- One side of a moving bridge. It guides a roller block up and down, and holds it at the height that suits the battery cell.
- Zero is the middle of its foot, at the inner face; x runs along the bridge's travel.
- Shoe below: 40 mm along x. M4 screws come up at x ±4.5 mm, 4.5 mm out from the inner face, and reach 8.2 mm in.
- Beam above: underside at 80 mm. M5 screws come down at x ±10 mm, 6 mm out from the inner face, and reach 7.4 mm in.
- Roller block: 59.5 mm high, lies against the inner face. It has four M4 threads, at x ±10.5 mm and heights of 23.5 and 51.5 mm in the normal setting. From there it moves 3.5 mm down and 11 mm up, and is clamped.
- Load: the beam pulls up with 125 N when the roller jams.
- Hands work close to the outer face. Indoor use, 120 a year.

Clamping a block at any height calls for slots. The upright is a plate of 40 x 80 x 12 mm, milled from 6061-T6, tumbled and anodised.

Each of the two slots takes two M4 screws 28 mm apart. It is 28 + 2 × 11 = 50 mm between centres, so its upper end stops the block 11 mm up. Around it, on the outer face, runs a recess 9.5 mm wide and 5 mm deep. A 9 mm washer fits in it, and washer and head together, 4.8 mm high, stay below the face beside the operator's hands.

The two M4 threads in the foot sit between the slots and near the inner face, so they pass 0.5 mm behind the recesses. They are 10 mm deep. Two M5 threads in the top are 9 mm deep.

Across slots and recesses, 7 × 31 + 5 × 21 = 322 mm² remains, and 125 N pulls it with only 0.4 MPa.

The part in build123d (millimetres):

```python
"""Upright."""

from build123d import *

PITCH = {2: 0.4, 3: 0.5, 4: 0.7, 5: 0.8, 6: 1, 8: 1.25, 10: 1.5}
TAP_DRILL = {3: 2.5, 4: 3.3, 5: 4.2, 6: 5, 8: 6.8, 10: 8.5}
CLEAR = {2: 2.4, 3: 3.4, 4: 4.5, 5: 5.5, 6: 6.6}
RUN_OUT = 3  # pitches of drilled hole under a blind thread
RAIL_Y = 197
BRIDGE_L = 40
INSIDE = 189
TIE_SPAN = 20
TIE_TAP = 9
HEEL_SPAN, HEEL_IN, HEEL_TAP = 9, 4.5, 10  # screws up into the upright, between its slots
UPRIGHT_H = 80
UPRIGHT_T = 12
SLOT_UP, SLOT_SPAN, SLOT_L, RECESS_W, RECESS_DEEP = 37.5, 21, 50, 9.5, 5
SIDES = (-1, 1)
SHOE_TIES = [(e * HEEL_SPAN / 2, RAIL_Y - INSIDE - HEEL_IN) for e in SIDES]
HEEL_TAPS = [(x, 0, HEEL_IN) for x, _ in SHOE_TIES]
TOP_TAPS = [(e * TIE_SPAN / 2, UPRIGHT_H, UPRIGHT_T / 2) for e in SIDES]
SLOTS = [(e * SLOT_SPAN / 2, SLOT_UP) for e in SIDES]
UNDER = (Align.CENTER, Align.CENTER, Align.MAX)


def facing(normal, points):
    """Places on a face that looks along the normal."""
    return Locations(*[Plane(origin=Vector(p), z_dir=normal).location for p in points])


def blind(d, depth):
    Cylinder(d / 2, depth, align=UNDER, mode=Mode.SUBTRACT)


def tapped(m, depth):
    blind(m, depth)
    blind(TAP_DRILL[m], depth + RUN_OUT * PITCH[m])


with BuildPart() as upright:
    Box(BRIDGE_L, UPRIGHT_H, UPRIGHT_T, align=(Align.CENTER, Align.MIN, Align.MIN))
    for width, depth in ((RECESS_W, RECESS_DEEP), (CLEAR[4], UPRIGHT_T)):
        with BuildSketch(Plane.XY.offset(UPRIGHT_T)), Locations(*SLOTS):
            SlotCenterToCenter(SLOT_L, width, rotation=90)
        extrude(amount=-depth, mode=Mode.SUBTRACT)
    with facing((0, 1, 0), TOP_TAPS):
        tapped(5, TIE_TAP)
    with facing((0, -1, 0), HEEL_TAPS):
        tapped(4, HEEL_TAP)

result = upright.part
```
